This piece joins a palletizing arm's turning joint to its pedestal. Datum: turning axis and sole, X forward.

- Pedestal: M24 screws at (±350, ±250) and (±272, ±328); 24 mm pins at (370, ±160).
- Turning joint: face at height 190, pilot 350, 4 deep; eighteen M16 on a 300 circle, screwed from below; an 8 mm dowel at radius 116, 60° left of X; a 10 mm oil drain at (80, 0).
- Cable tube on the axis: seat 120.
- Junction box: face at X −334, opening 130 × 96 at height 88, four M8 at ±84, ±45. A cable clamp stands on the opening's floor at X −270, on two M8 50 apart along X, screwed from below.
- Turning stop, behind the axis: a block 41 wide and 45.5 high slides at radius 291, 21° each way, under a lid at height 238, held by twenty M8. It then pushes a buffer and crush tube, 40 across and 152 long together, with 100 kN. One M5 holds each tube down.
- Truck forks: 150 × 60, 600 apart, lifting 1.1 t.
- Zeroing gauge: an M12 cartridge at (0, 288), height 245, pointing at the axis.

Overturning reaches 53 kN m. Splashes occur. We make 400 a year; the machining table is 1,250 square.

So many faces, pockets and rooms at different heights call for one casting. Ductile iron takes the stop's blow without cracking, and 400 a year pays for pattern and cores. At 830 mm across it fits our table.

The middle is a round tower over an open well. Its top web is 35 mm thick, and the M16 screws go in from inside the well. The overturning moment pulls on the worst M24 screw with 53 / (8 × 0.428 / 2) = 31 kN.

The fork pockets are cored tunnels, 176 × 112 at 596 mm, with walls of about 14 mm, and 9 mm where they pass the well. They also stiffen the 20 mm foot. Their slots start at X −240: from X −260 they would cut a 4 mm step into the seats of the M24 screws at (−272, ±328), and a quarter of each washer would lie hollow.

For the stop, a curved trough 42 wide and 46 deep runs behind the tower between 16 mm walls. It opens at each end into a bay 60 wide, so that the tube has room to fold sideways. There the walls thin to 4 mm on the inside and 10 mm on the outside; the blow goes into the end wall, which is 32 mm thick. A shelf ties the trough to the tower and the pockets. Seats get at least 3 mm of stock, and outer walls are drafted. The junction box's neck is 150 mm high and would tear the mould with upright sides, so its sides and face lean out by 1.5° toward the foot; the face carries 3 mm of stock at the top and 7 mm at the foot.

In height a flat bay would lack room: the tube lies on the floor, 6 mm under the lid, and its folds need 10 mm all round. So a pit 76 × 50 and 10 mm deep is milled in each bay's floor, under the tube's hollow part. The last 24 mm of floor stay whole, where the screw holds the tube. Above, the lid must have a hollow of the same 76 × 50, 4 mm deep, over each pit, which leaves 8 mm of the lid's 12; the lid's designer is asked for it. Only with it are 76 of the tube's 100 hollow millimetres free to fold. Without it the folds have only 6 mm there, so the stop must not go into use under a flat lid. Splashes come in through the lid's slot and would stand in the trough, so an 8 mm drain at (−160, ±247) leads from each pit down into the fork pocket.

The model, in FreeCAD:

```python
"""Base. A1 is the turning joint; its carrier is the part of its gear that is screwed on here."""

import math
import FreeCAD as App
import Part
from FreeCAD import Vector

PITCH = {3: 0.5, 4: 0.7, 5: 0.8, 6: 1, 8: 1.25, 10: 1.5, 12: 1.75, 16: 2, 20: 2.5, 24: 3}
FINE = {10: 1, 16: 1.5, 20: 1.5, 22: 1.5, 63: 1.5}
TAP_DRILL = {3: 2.5, 4: 3.3, 5: 4.2, 6: 5, 8: 6.8, 10: 8.5, 12: 10.2, 16: 14, 20: 17.5, 24: 21}
CLEARANCE = {3: 3.4, 4: 4.5, 5: 5.5, 6: 6.6, 8: 9, 10: 11, 12: 13.5, 16: 17.5, 20: 22, 24: 25}
POINT = 0.3  # length of a drill's point, in diameters
LEAD_IN = 0.8
STOCK = 3  # on cast faces that are milled
DOWEL_D, DOWEL_L, CARRIER_DOWEL_ANGLE = 8, 20, 60
GAUGE_REACH = 38  # from the zeroing cartridge's seat to the notch on the turning part, which it meets with the arm straight ahead
UP = Vector(0, 0, 1)
LEFT = Vector(0, 1, 0)
AHEAD = Vector(1, 0, 0)
BACK = Vector(-1, 0, 0)


def place(x=0, y=0, z=0, turn=0):
    """A place at this point, turned about Z."""
    return App.Placement(Vector(x, y, z), App.Rotation(UP, turn))


def toward(point, way, across=None):
    """A place at point whose Z looks along way."""
    x = across or (LEFT if abs(way.x) > 1e-6 else AHEAD)
    return App.Placement(Vector(*point), App.Rotation(x, way.cross(x), way, "ZXY"))


def polar(radius, angle):
    return radius * math.cos(math.radians(angle)), radius * math.sin(math.radians(angle))


def circle_of(diameter, count, start=0):
    return [polar(diameter / 2, start + 360 * k / count) for k in range(count)]


def corners(x, y):
    return [(x, y), (-x, y), (-x, -y), (x, -y)]


class Drilling:
    """A hole that goes down from its place; tap is its thread, and thread how deep that runs."""

    def __init__(self, at, d, depth, tap=0, thread=0):
        self.at, self.d, self.depth, self.tap, self.thread = at, d, depth, tap, thread


def tapped(at, d, thread, depth=None):
    return Drilling(at, TAP_DRILL[d], depth or thread + math.ceil(3 * PITCH[d]), d, thread)


def port(at, d, thread, depth):
    """A fine thread for a plug or fitting."""
    return Drilling(at, d - FINE[d], depth, d, thread)


def dowel_hole(at, d=DOWEL_D, length=DOWEL_L):
    return Drilling(at, d, length / 2 + 1)


def gauge_hole(at):
    """For a zeroing cartridge, and on through for its feeler."""
    return tapped(at, 12, 18, GAUGE_REACH - 3)


class Seat:
    """A machined ring face, or a bore with its floor: the metal over it goes, to this height. Z looks at the tool."""

    def __init__(self, name, at, inner, outer, height, fits=False):
        self.name, self.at, self.inner, self.outer, self.height, self.fits = name, at, inner, outer, height, fits


class Bolts:
    """A pattern of screws. Their joint face is z = 0; the heads bear at z = grip."""

    def __init__(self, points, d, length, grip):
        self.points, self.d, self.length, self.grip = points, d, length, grip

    def heads(self, face):
        return [face * place(x, y, self.grip) for x, y in self.points]

    def clear(self, face):
        return [Drilling(at, CLEARANCE[self.d], self.grip + 1) for at in self.heads(face)]

    def tapped(self, face):
        thread = self.length - self.grip + math.ceil(2 * PITCH[self.d])
        return [tapped(face * place(x, y), self.d, thread) for x, y in self.points]


FLIP = App.Placement(Vector(), App.Rotation(AHEAD, 180))
BUFFER_L = 30


class Reducer:
    """A cycloidal reducer. The carrier's face is z = 0, and Z runs into the unit."""

    def __init__(self, carrier_d, carrier_bolts, dowel_r):
        self.carrier_d, self.carrier_bolts, self.dowel_r = carrier_d, carrier_bolts, dowel_r

    @property
    def carrier_dowel(self):
        return place(*polar(self.dowel_r, CARRIER_DOWEL_ANGLE))


PILOT_DEPTH = 4
REDUCERS = {"A1": Reducer(350, Bolts(circle_of(300, 18, 10), 16, 60, 35), 116)}
TUBE_SEAL = {"A1": (120, 140, 10)}
DRAIN_AT, DRAIN_D = place(80, 0), 10  # A1's oil runs out through the carrier and the base
A1_Z = 190
A1_AT = place(0, 0, A1_Z)


def joined(stops):
    """A closed wire; each stop is a corner, or the three points of an arc, and lines run between them."""
    edges = []
    for last, stop in zip(stops[-1:] + stops[:-1], stops):
        edges.append(Part.LineSegment(last[-1], stop[0]).toShape())
        if len(stop) == 3:
            edges.append(Part.Arc(*stop).toShape())
    return Part.Wire(edges)


def rounded(corner, way_in, way_out, radius):
    """The three points of the arc that rounds a corner."""
    half = way_in.getAngle(way_out) / 2
    reach = radius * math.tan(half)
    inward = (way_out - way_in).normalize()
    return [corner - way_in * reach, corner + inward * (radius / math.cos(half) - radius), corner + way_out * reach]


def outline(points, grown=0):
    """A wire through (x, y) or (x, y, corner radius), offset outward by grown; a wire stays as it is."""
    if isinstance(points, Part.Wire):
        return points
    area = sum(a[0] * b[1] - a[1] * b[0] for a, b in zip(points, points[1:] + points[:1]))
    if area < 0:
        points = points[::-1]
    stops = []
    for before, p, after in zip(points[-1:] + points[:-1], points, points[1:] + points[:1]):
        corner = Vector(p[0], p[1], 0)
        way_in = (corner - Vector(before[0], before[1], 0)).normalize()
        way_out = (Vector(after[0], after[1], 0) - corner).normalize()
        out = Vector(way_in.y + way_out.y, -way_in.x - way_out.x, 0)
        corner = corner + out * (grown / (1 + way_in.dot(way_out)))
        if len(p) > 2:
            convex = way_in.cross(way_out).z > 0
            stops.append(rounded(corner, way_in, way_out, p[2] + (grown if convex else -grown)))
        else:
            stops.append([corner])
    return joined(stops)


def turned(profile, at=App.Placement()):
    """A body of revolution about Z, through (r, z) or (r, z, corner radius)."""
    face = Part.Face(outline(profile)).rotated(Vector(), AHEAD, 90)
    return face.revolve(Vector(), UP, 360).transformed(at.toMatrix())


def slab(points, z0, z1, at=App.Placement()):
    face = Part.Face(outline(points)).translated(Vector(0, 0, z0))
    return face.extrude(Vector(0, 0, z1 - z0)).transformed(at.toMatrix())


def side_slab(points, y0, y1):
    """An outline in X and Z, from y0 to y1."""
    return slab(points, -y1, -y0, App.Placement(Vector(), App.Rotation(AHEAD, 90)))


def oblong(length, width, radius=0, x=0, y=0):
    return [(x + u, y + v, radius)[:3 if radius else 2] for u, v in corners(length / 2, width / 2)]


def sector(inner, outer, half):
    """A wire between two radii, to half degrees on each side of +X."""
    return joined([[Vector(*polar(outer, a)) for a in (-half, 0, half)], [Vector(*polar(inner, a)) for a in (half, 0, -half)]])


def lofted(low, z0, high, z1, at=App.Placement()):
    """A solid with straight sides from the wire low at z0 to the wire high at z1."""
    wires = [low.translated(Vector(0, 0, z0)), high.translated(Vector(0, 0, z1))]
    return Part.makeLoft(wires, True, True).transformed(at.toMatrix())


def spread(height, angle=1.5):
    return height * math.tan(math.radians(angle))


def drafted(points, top, foot, at=App.Placement()):
    """An outline that widens from top down to foot."""
    return lofted(outline(points, spread(top - foot)), foot, outline(points), top, at)


def boss(at, d, depth, stock=0):
    """A cast boss that widens below its face."""
    return turned([(0, stock), (d / 2, stock, 3), (d / 2 + depth / 10, -depth), (0, -depth)], at)


def drill(part, holes):
    """Cuts these holes in the part."""
    tools = []
    for hole in holes:
        mouth = [(hole.tap / 2, 0), (hole.tap / 2, -hole.thread), (hole.d / 2, -hole.thread)] if hole.tap else [(hole.d / 2, 0)]
        tools.append(turned([(0, 0), *mouth, (hole.d / 2, -hole.depth), (0, -hole.depth - POINT * hole.d)], hole.at))
    return part.cut(tools)


def machine(part, seats):
    """Cuts these seats in the part; one that fits has a lead-in."""
    for seat in seats:
        r, h = seat.outer / 2, seat.height
        mouth = [(r, h - LEAD_IN), (r + LEAD_IN + 0.5, h + 0.5), (seat.inner / 2, h + 0.5)] if seat.fits else [(r, h), (seat.inner / 2, h)]
        part = part.cut(turned([(seat.inner / 2, 0), (r, 0), *mouth], seat.at))
    return part


def carrier_seat(axis, at, inner):
    return Seat(f"{axis} carrier pilot", at, inner, REDUCERS[axis].carrier_d, PILOT_DEPTH, True)


def carrier_holes(axis, at):
    unit = REDUCERS[axis]
    return [*unit.carrier_bolts.clear(at * FLIP), dowel_hole(at * unit.carrier_dowel)]


BASE_W, BASE_CORNER, BASE_FOOT, BASE_NECK_X = 830, 170, 20, -334
BASE_BOLTS = Bolts(corners(350, 250) + corners(272, 328), 24, 70, 34)  # the grip holds a washer
BASE_WASHER_T = 4
BASE_PINS, BASE_PIN_D = [(370, -160), (370, 160)], 24
FORK_WALL = [(-235, 10), (205, 10), (112, 152, 30), (-178, 152, 30)]
FORK_Y, FORK_Z, FORK_W, FORK_SLOT = 298, 82, 204, (176, 112)
BASE_PORT = (130, 96, 88)  # cable port: width, height, middle
BASE_ROOM_Z = A1_Z - REDUCERS["A1"].carrier_bolts.grip
NECK, NECK_FACE = (204, 150), toward((BASE_NECK_X, 0, BASE_PORT[2]), BACK)
BOX_BOLTS = Bolts(corners(84, 45), 8, 20, 3)
BASE_CLAMP_AT, BASE_CLAMP_BOLTS = place(-270, 0, BASE_PORT[2] - BASE_PORT[1] / 2), Bolts([(-25, 0), (25, 0)], 8, 40, 30)  # screwed from below
BASE_SEATS = [carrier_seat("A1", A1_AT, 104),
              Seat("cable tube bore", place(0, 0, A1_Z - 24), 104, TUBE_SEAL["A1"][0], 24, True),
              Seat("A1 screw face", place(0, 0, BASE_ROOM_Z) * FLIP, 260, 340, STOCK + 1),
              *(Seat("counterbore", at, 0, 22, at.Base.z) for at in BASE_CLAMP_BOLTS.heads(BASE_CLAMP_AT * FLIP)),
              *(Seat("bolt face", place(x, y, BASE_BOLTS.grip - BASE_WASHER_T), 0, 66, STOCK + 1) for x, y in BASE_BOLTS.points)]
BASE_CLAMP_HOLES = [Drilling(place(x, y, BASE_FOOT), 9, BASE_FOOT + 5) for x, y in ((380, 80), (380, -80), (-306, 186), (-306, -186))]
BASE_SOLE = Seat("sole", FLIP, 396, 970, STOCK)
BASE_PLUG = toward((226, 0, 170), AHEAD)  # A1's drain
RING_D, ZERO_Z = 500, 245
BASE_GAUGE = toward((0, RING_D / 2 + GAUGE_REACH, ZERO_Z), LEFT)
TROUGH_AT, TROUGH_R, TROUGH_W, TROUGH_DEPTH, TROUGH_WALL, SHELF_Z = place(0, 0, 238, 180), 291, 42, 46, 16, (146, 180)
NOSE_LAG = 14
DRAG_HALF = 16
DRAG_TRAVEL = 187 - 180 + NOSE_LAG
CRUSH_D = 40
CRUSH_L = 100
CRUSH_HEAD = 22
CRUSH_SKEW = 8
CRUSH_BED, CRUSH_BOLTS = toward((-CRUSH_D / 2, 0, 12 - CRUSH_HEAD - CRUSH_L), AHEAD), Bolts([(0, 0)], 5, 50, CRUSH_D)
BAY_L, BAY_W = BUFFER_L + CRUSH_HEAD + CRUSH_L, 60  # wide enough for the folds
BAYS = [place(*polar(TROUGH_R, way * (DRAG_TRAVEL + DRAG_HALF)), 0, way * (DRAG_TRAVEL + DRAG_HALF + CRUSH_SKEW + 90)) * place(2, 0) for way in (1, -1)]
CRUSH_TUBES = [TROUGH_AT * bay * toward((BUFFER_L, 0, CRUSH_D / 2 - TROUGH_DEPTH), BACK, UP) for bay in BAYS]
PIT = (CRUSH_L - 24, 50, 10)  # room for the folds under each tube: length, width, depth; the last 24 of the floor carry the tube at its screw
PITS = [TROUGH_AT * bay * place(BUFFER_L + CRUSH_HEAD + PIT[0] / 2, 0, -TROUGH_DEPTH) for bay in BAYS]
STOP_BOLTS = Bolts([*(polar(TROUGH_R + way * (TROUGH_W + TROUGH_WALL) / 2, 8 * k) for way in (1, -1) for k in range(-4, 5)),
                    *(tuple((bay * place(BAY_L + 16, 0)).Base)[:2] for bay in BAYS)], 8, 30, 12)
BASE_HOLES = [*BASE_BOLTS.clear(place()), *carrier_holes("A1", A1_AT), *BOX_BOLTS.tapped(NECK_FACE), *STOP_BOLTS.tapped(TROUGH_AT),
              *(Drilling(place(x, y, BASE_FOOT), BASE_PIN_D, BASE_FOOT + 5) for x, y in BASE_PINS), gauge_hole(BASE_GAUGE),
              port(BASE_PLUG, 16, 14, 152), Drilling(A1_AT * DRAIN_AT, DRAIN_D, 18), *BASE_CLAMP_BOLTS.clear(BASE_CLAMP_AT * FLIP),
              *(hole for tube in CRUSH_TUBES for hole in CRUSH_BOLTS.tapped(tube * CRUSH_BED)),
              *(Drilling(at * place(10, 0, -PIT[2]), 8, 46) for at in PITS)]  # the pits drain into the fork pockets


def trough_parts():
    """The block's track, and the bays at its ends."""
    track = sector(TROUGH_R - TROUGH_W / 2, TROUGH_R + TROUGH_W / 2, DRAG_TRAVEL + DRAG_HALF + CRUSH_SKEW)
    return [slab(track, -TROUGH_DEPTH, 0, TROUGH_AT),
            *(slab(oblong(BAY_L, BAY_W, 10, BAY_L / 2), -TROUGH_DEPTH, 0, TROUGH_AT * bay) for bay in BAYS)]


def trough_rim(inset=0):
    """It follows the track, and runs on straight round the bays."""
    width, angle, run = TROUGH_W + 2 * (TROUGH_WALL - inset), DRAG_TRAVEL + DRAG_HALF + CRUSH_SKEW, BAY_L - 6 - inset
    inner, outer, radius = TROUGH_R - width / 2, TROUGH_R + width / 2, 14 - inset

    def end_corner(r, way, way_in, way_out):
        turn = App.Rotation(UP, way * angle)
        return rounded(turn.multVec(Vector(r, way * run, 0)), turn.multVec(way_in), turn.multVec(way_out), radius)

    return joined([[Vector(*polar(outer, a)) for a in (-angle, 0, angle)],
                   end_corner(outer, 1, LEFT, BACK),
                   end_corner(inner, 1, BACK, Vector(0, -1, 0)),
                   [Vector(*polar(inner, a)) for a in (angle, 0, -angle)],
                   end_corner(inner, -1, Vector(0, -1, 0), AHEAD),
                   end_corner(outer, -1, AHEAD, LEFT)])


def base_skin():
    half, cut = BASE_W / 2, BASE_W / 2 - BASE_CORNER
    side = [(half, cut, 40), (cut, half, 40), (-cut, half, 40), (-half, cut, 40), (-half, 212, 12), (BASE_NECK_X + 8, 212, 12)]
    foot = side + [(x, -y, r) for x, y, r in side[::-1]]
    skin = lofted(outline(foot), -STOCK, outline(foot, -spread(BASE_FOOT + STOCK, 3)), BASE_FOOT)
    bodies = [turned([(0, 10), (280, 10), (218, 50, 40), (210, 182, 14), (192, 182, 3), (188, A1_Z + PILOT_DEPTH, 3), (0, A1_Z + PILOT_DEPTH)])]
    for y in (FORK_Y, -FORK_Y):
        tunnel = side_slab(FORK_WALL, y - FORK_W, y + FORK_W).common(drafted(oblong(600, FORK_W - 4, 0, 0, y), 160, 0)).Solids[0]
        bodies.append(tunnel.makeFillet(14, [e for e in tunnel.Edges if e.BoundBox.YLength < 10 and e.CenterOfMass.z > BASE_FOOT]))
    bodies.append(drafted(oblong(216, 404), 138, 10))  # fills the wedges between the body and the fork pockets
    w, h = NECK[0] / 2, NECK[1] / 2  # the neck's sides and face lean out toward its foot; Y looks down on its face
    neck = slab([(-w, -h, 14), (w, -h, 14), (w + 4, h, 14), (-w - 4, h, 14)], -140, 10, NECK_FACE)
    bodies.append(neck.common(drafted(oblong(150, 300, 0, BASE_NECK_X - STOCK + 75), 170, 10)))
    bodies += [boss(place(x, y, BASE_BOLTS.grip - BASE_WASHER_T), 58, 12, STOCK) for x, y in BASE_BOLTS.points]
    rim_foot = SHELF_Z[0] - TROUGH_AT.Base.z
    bodies.append(lofted(trough_rim(-spread(STOCK - rim_foot)), rim_foot, trough_rim(), STOCK, TROUGH_AT))
    shelf = [(0, 0), *(polar(TROUGH_R, a) for a in (-66, -22, 22, 66))]
    bodies.append(drafted(shelf, *SHELF_Z[::-1], place(turn=180)))  # a shelf ties the trough to the body and the fork pockets
    gauge_boss = drafted(oblong(68, 30, 4, 0, BASE_GAUGE.Base.y - 16), ZERO_Z + 20, ZERO_Z - 100)
    bodies.append(gauge_boss.common(slab([(-34, 100), (-15, -14, 12), (15, -14, 12), (34, 100)], -50, 10, BASE_GAUGE)))
    bodies.append(drafted(oblong(48, 34, 6, BASE_PLUG.Base.x - 25), BASE_PLUG.Base.z + 16, BASE_FOOT))
    for body in bodies:
        skin = skin.fuse(body)
    return skin.removeSplitter()


def base_rooms():
    """The well, the cable port and the two fork slots."""
    return [turned([(0, -50), (200, -50), (204, -STOCK), (194, BASE_ROOM_Z - STOCK, 12), (55, BASE_ROOM_Z - STOCK, 10), (55, A1_Z), (50, 250), (0, 250)]),
            slab(oblong(*BASE_PORT[:2], 20), -160, 20, NECK_FACE), *(slab(oblong(*FORK_SLOT, 22), -240, 230, toward((0, y, FORK_Z), AHEAD)) for y in (FORK_Y, -FORK_Y))]


piece = base_skin().cut(base_rooms())
piece = machine(piece, [BASE_SOLE, *BASE_SEATS])
piece = piece.cut([slab(sector(RING_D / 2, 400, 78), 0, STOCK, TROUGH_AT), slab(oblong(NECK[0] + 20, NECK[1] + 4), 0, 10, NECK_FACE)])
piece = piece.cut(trough_parts()).removeSplitter()
piece = piece.cut([slab(oblong(*PIT[:2], 10), -PIT[2], 0, at) for at in PITS])
piece = drill(piece, BASE_HOLES + BASE_CLAMP_HOLES)

result = piece.removeSplitter()
Part.show(result)
```
